Liquid mix turns into soft ice cream inside this barrel. From its front face it is 250 mm long. Two spring-loaded plastic scrapers run round a 94 mm bore at 140 rpm, each pressing with 25 N. A removable head enters the front by 2 mm with a pilot of 93.85 mm; a steel cap of 94.04 mm is shrunk into the last 12 mm at the rear. The front flange, 8 mm thick, has a 100.2 mm hole.

A copper cooling coil of 8 mm tube, wound at 18 mm pitch, is soldered round the outside between 21 and 218 mm, and draws up to 1,050 W through the wall. Mix comes in from above through a 16 mm tube, 228 mm from the front. Pressure reaches 2 bar. The bore is food contact, washed often. Make it for 200 machines a year.

Heat, not pressure, argues for a thin wall. With 3 mm of 304, 1,050 W spread evenly over the coil's 0.06 m² would cost 1,050 × 0.003 / (15 × 0.06) = 3.5 K. The tube covers only 8 mm of each 18 mm, so the drop can reach 3.5 × 18 / 8 = 7.9 K, while 2 bar stresses the wall to only 3 MPa.

Pipe as bought isn't round enough for scrapers and a pilot with 0.15 mm of play. So I start from pipe with a 4 mm wall, saw it to 250 mm, bore it from both ends and hone the last 0.1 mm a side. That gives a true 94 mm bore with a finish that washes clean. The outside stays at 100 mm, for coil and flange. Pipe as bought can be half a millimetre over that, too big for the flange's hole, so I turn the front 10 mm down to 100 mm in the same setting as the bore.

The 16 mm inlet hole goes through the top wall only. It lies between the coil and the rear cap, with at least 2 mm to each, so mix enters at the far end and freezes all the way forward.

The model, in CadQuery:

```python
"""Freezing cylinder."""

import cadquery as cq

BARREL_D = 100
BARREL_WALL = 3
BARREL_L = 250
BARREL_BORE = BARREL_D - 2 * BARREL_WALL
INLET_Y = 228
INLET_D = 16

barrel = (
    cq.Workplane("XZ")
    .circle(BARREL_D / 2)
    .circle(BARREL_BORE / 2)
    .extrude(-BARREL_L)
)
inlet = (
    cq.Workplane("XY", origin=(0, INLET_Y, 0))
    .circle(INLET_D / 2)
    .extrude(BARREL_D)
)

result = barrel.cut(inlet)
```
